Job: show twelve Roman numerals on an open wall clock and carry its middle from the frame.

- Datum: clock axis, XII upward.
- Outside: sits from behind in a frame recess of radius 351 mm, 5.6 mm deep, behind a 680 mm opening. It must stand 0.4 mm proud, where six clips press it.
- Angle: a notch at XII, 15.5 mm wide with a round end reaching radius 364.75 mm.
- Inside: a disc of radius 175 mm, with a flat 165 mm from the axis at XII, is fixed on from behind. The ring's back lies 2 mm behind the disc's front face.
- The hands reach 200 and 260 mm.
- Load: disc and works, 8 N hanging; 30 N pushed from behind when the clock lies face down.
- The wall should show between the numerals. Limit 0.8 kg.
- 20,000 a year, for dry rooms.

If the numerals themselves join two bands, no separate spokes or glued letters are needed. One 6 mm MDF board, routed and painted, does it at about 0.65 kg.

The thickness follows from the 5.6 mm recess plus 0.4 mm. The outer band runs from radius 320 to 350 mm and the inner from 156 to 180 mm, so both hands point into the strokes. These are 10 to 19 mm wide.

Even if the single 16 mm stroke of I took all 8 N sideways, it would see 8 x 140 / 2 / 256 = 2.2 MPa. A 30 N push spread over all the strokes gives about 0.7 MPa.

The window corners have a 1.3 mm radius, which a fine cutter can reach. A lug 15 mm wide sets XII. The back has a 2 mm rebate with 0.3 mm of play round the disc, and its flat keys the angle.

CAD program (CadQuery, mm):

```python
"""Numeral ring."""

import math

import cadquery as cq

OPENING_R = 340
BOARD_T = 6
DIAL_R = 350
DISC_R = 175
DISC_PLAY = 0.3
DISC_SEAT = 2
LUG_W = 15
LUG_Y = 356
LUG_ROOT = 3
DISC_FLAT = 165
WINDOW_R, BAND_R, BAND_IN_R = 320, 180, 156
CORNER_R = 1.3  # the cutter's radius in the corners of the numerals
NUMERALS = {  # strokes: offset at the inner band, offset at the outer band, width
    1: [(0, 0, 16)],
    2: [(-12, -12, 15), (12, 12, 15)],
    3: [(-23, -23, 15), (0, 0, 15), (23, 23, 15)],
    4: [(-22, -22, 17), (11, -2, 10), (11, 25, 15)],
    5: [(-1, -19, 17), (2, 20, 13)],
    6: [(-16, -40, 15), (-14, 1, 15), (22, 22, 15)],
    7: [(-21, -35, 14), (-21, -7, 11), (10, 10, 14), (30, 30, 14)],
    8: [(-28, -44, 14), (-28, -17, 11), (1, 1, 14), (21, 21, 14), (41, 41, 15)],
    9: [(-21, -21, 17), (23, -1, 17), (-2, 25, 11)],
    10: [(16, -16, 19), (-17, 18, 11)],
    11: [(-1, -25, 16), (-25, 3, 11), (20, 20, 15)],
    12: [(-8, -33, 17), (-32, -5, 11), (11, 11, 13), (30, 30, 15)],
}


def lugged(r, thickness):
    """Round board with a round-ended lug at XII."""
    lug = (
        cq.Workplane("XY")
        .center(0, DIAL_R)
        .slot2D(2 * (LUG_Y - DIAL_R) + LUG_W, LUG_W, 90)
        .extrude(thickness)
    )
    return (
        cq.Workplane("XY")
        .circle(r)
        .extrude(thickness)
        .union(lug)
        .edges("|Z")
        .filter(lambda e: r / 2 < e.Center().y < r)
        .fillet(LUG_ROOT)
    )


def disc(thickness, play=0):
    """Round disc with one flat, towards XII."""
    r, flat = DISC_R + play, DISC_FLAT + play
    half = math.sqrt(r**2 - flat**2)
    return (
        cq.Workplane("XY")
        .moveTo(-half, flat)
        .threePointArc((0, -r), (half, flat))
        .close()
        .extrude(thickness)
    )


windows = cq.Workplane("XY").circle(WINDOW_R).circle(BAND_R).extrude(BOARD_T)
for hour, strokes in NUMERALS.items():
    for foot, head, width in strokes:
        lean = (head - foot) / (WINDOW_R - BAND_R)
        corners = [
            (foot + lean * (y - BAND_R) + side * width / 2, y)
            for side, y in ((-1, BAND_IN_R), (1, BAND_IN_R), (1, OPENING_R), (-1, OPENING_R))
        ]
        stroke = cq.Workplane("XY").polyline(corners).close().extrude(BOARD_T)
        windows = windows.cut(stroke.rotate((0, 0, 0), (0, 0, 1), -30 * hour))
windows = windows.edges("|Z").fillet(CORNER_R)

ring = (
    lugged(DIAL_R, BOARD_T)
    .cut(cq.Workplane("XY").circle(BAND_IN_R).extrude(BOARD_T))
    .cut(windows)
    .cut(disc(DISC_SEAT, DISC_PLAY))  # rebate that centres and keys the disc
)

result = ring
```
